- Lid for the box that holds the control board, with 100 V on it, inside a wall air conditioner.
- Datum: centre of the box's open rim.
- Box: 103 x 127 mm outside, walls 2 mm; screw lugs for 2.9 mm screws, 66 mm above and below the datum.
- Leads leave through notches 8 mm deep in the rim, at the front and lower edges.
- A buzzer on the board, 12 mm back and 39 mm down, must be heard.
- The casing's side wall is 3.5 mm from the rim at the box's front edge and 6.7 mm at the lugs.
- Goes on last, after the leads are plugged in. No load.
- 200,000 a year.

A fault on the board must not set the lid alight, so it is flame-retardant ABS, injection moulded. The side wall of the casing leaves 3.5 mm at the front edge, which calls for a flat lid: 1.6 mm thick, leaving 1.9 mm there. At the lugs the lid and a 2.4 mm screw head take 4.0 of the 6.7 mm.

The plate matches the box's outline, with a round ear over each lug and a 3.2 mm hole in it. A lip, 1.3 mm wide and 2 mm deep, drops inside the walls with 0.2 mm of play at each side. It locates the lid while the screws go in, and still leaves 6 mm of each notch for the leads.

Five slots of 2.5 x 16 mm over the buzzer let the sound out and are too narrow for a finger.

The model, in FreeCAD:

```python
"""Box cover."""

import FreeCAD as App
import Part
from FreeCAD import Vector

GAP = 0.4
BOX_SIZE = (103, 127)
BOX_WALL = 2
BOX_LUG = 66
BUZZER_AT = (12, -39)
SMALL_CLEAR = 3.2


def centred_box(length, width, height, z=0):
    return Part.makeBox(length, width, height, Vector(-length / 2, -width / 2, z))


def slot(x, y, length, width, height):
    r = width / 2
    h = length / 2 - r
    edges = [
        Part.LineSegment(Vector(x + r, y - h, 0), Vector(x + r, y + h, 0)),
        Part.Arc(Vector(x + r, y + h, 0), Vector(x, y + h + r, 0), Vector(x - r, y + h, 0)),
        Part.LineSegment(Vector(x - r, y + h, 0), Vector(x - r, y - h, 0)),
        Part.Arc(Vector(x - r, y - h, 0), Vector(x, y - h - r, 0), Vector(x + r, y - h, 0)),
    ]
    wire = Part.Wire([e.toShape() for e in edges])
    return Part.Face(wire).extrude(Vector(0, 0, height))


lugs = [Part.makeCylinder(4.5, 1.6, Vector(0, y, 0)) for y in (-BOX_LUG, BOX_LUG)]
holes = [Part.makeCylinder(SMALL_CLEAR / 2, 1.6, Vector(0, y, 0)) for y in (-BOX_LUG, BOX_LUG)]
slots = [slot(BUZZER_AT[0] + 5 * i, BUZZER_AT[1], 16, 2.5, 1.6) for i in range(-2, 3)]

cover = centred_box(*BOX_SIZE, 1.6).multiFuse(lugs).cut(holes + slots)

rim = centred_box(*(v - 2 * BOX_WALL - GAP for v in BOX_SIZE), 2, -2).cut(
    centred_box(*(v - 2 * BOX_WALL - 3 for v in BOX_SIZE), 2, -2)
)

result = cover.fuse(rim).removeSplitter()
Part.show(result)
```
